Users close a centrifuge rotor's lid with this handle, and carry the closed rotor by it.

It sits on a steel stem, 21.9 mm across with two flats 17 mm apart. Take the shoulder under the handle, 28 mm across, as z = 0. The stem ends at z = 7.5, and an M16 nut, 24 mm across its flats, clamps the handle down on the shoulder. A 34 mm push button above comes down to z = 10.5 when pressed. The lid's top is 26 mm below the shoulder, and its rim is at radius 150.

Closing takes up to 5 N m, by bare or gloved hands. For carrying, allow 700 N upward at 35 mm from the axis, all on one side. It is wiped with ethanol. Make 800 a year, in a colour that users find at once.

The nut must clamp the handle and not the stem, so it has to be thicker than 7.5 mm; the button allows 10.5. It is 10 mm flat bar in 6061-T6, milled in two set-ups and anodised blue.

The main bar is 140 mm long and 19 wide. With hands 51 mm from the axis, 5 N m takes 49 N at each.

The eye is 22.1 by 17.1 mm and turns the stem by its flats. Its corners are rounded to 3.5 mm, so an end mill can cut them. A plain bar would leave only 0.95 mm beside the eye. A short cross bar, 68 mm long and 15 wide, blends in with 14 mm fillets and thickens that place.

Under 700 N at 35 mm, the bending moment at the end of the eye is about 17 N m. Two legs of about 8 by 10 mm carry it at about 65 MPa, a quarter of the alloy's yield.

All outer edges have a 1 mm chamfer for the hands.

CAD program (OpenSCAD, mm):

```openscad
// Handle.

$fn = 96;

STEM_D = 22;
STEM_AF = 17;
BAR_LENGTH = 140;
BAR_W = 19;
CROSS_LENGTH = 68;
CROSS_W = 15;
HANDLE_H = 10;
HANDLE_ROUND = 14;
HANDLE_EDGE = 1;
EYE_L = STEM_D + 0.1;
EYE_W = STEM_AF + 0.1;
EYE_ROUND = 3.5;

eps = 0.01;

// Round-ended bar along x, chamfered at the top and bottom
module bar(length, width) {
    hull()
        for (x = [-1, 1] * (length - width) / 2)
            translate([x, 0, 0]) {
                cylinder(h = HANDLE_H, r = width / 2 - HANDLE_EDGE);
                translate([0, 0, HANDLE_EDGE])
                    cylinder(h = HANDLE_H - 2 * HANDLE_EDGE, r = width / 2);
            }
}

// Cutter for an inner corner, flared to chamfer its edges
module corner_round() {
    flare = HANDLE_ROUND + HANDLE_EDGE + eps;
    rotate_extrude()
        polygon([
            [0, -eps],
            [flare, -eps],
            [HANDLE_ROUND, HANDLE_EDGE],
            [HANDLE_ROUND, HANDLE_H - HANDLE_EDGE],
            [flare, HANDLE_H + eps],
            [0, HANDLE_H + eps]
        ]);
}

// Middle of the cross, with its four rounded inner corners
module web() {
    x = CROSS_W / 2 + HANDLE_ROUND;
    y = BAR_W / 2 + HANDLE_ROUND;
    difference() {
        translate([-x, -y, 0])
            cube([2 * x, 2 * y, HANDLE_H]);
        for (sx = [-1, 1], sy = [-1, 1])
            translate([sx * x, sy * y, 0])
                corner_round();
    }
}

module eye() {
    translate([0, 0, -eps])
        linear_extrude(HANDLE_H + 2 * eps)
            offset(r = EYE_ROUND)
                square([EYE_L - 2 * EYE_ROUND, EYE_W - 2 * EYE_ROUND], center = true);
}

module handle() {
    difference() {
        union() {
            bar(BAR_LENGTH, BAR_W);
            rotate([0, 0, 90])
                bar(CROSS_LENGTH, CROSS_W);
            web();
        }
        eye();
    }
}

handle();
```
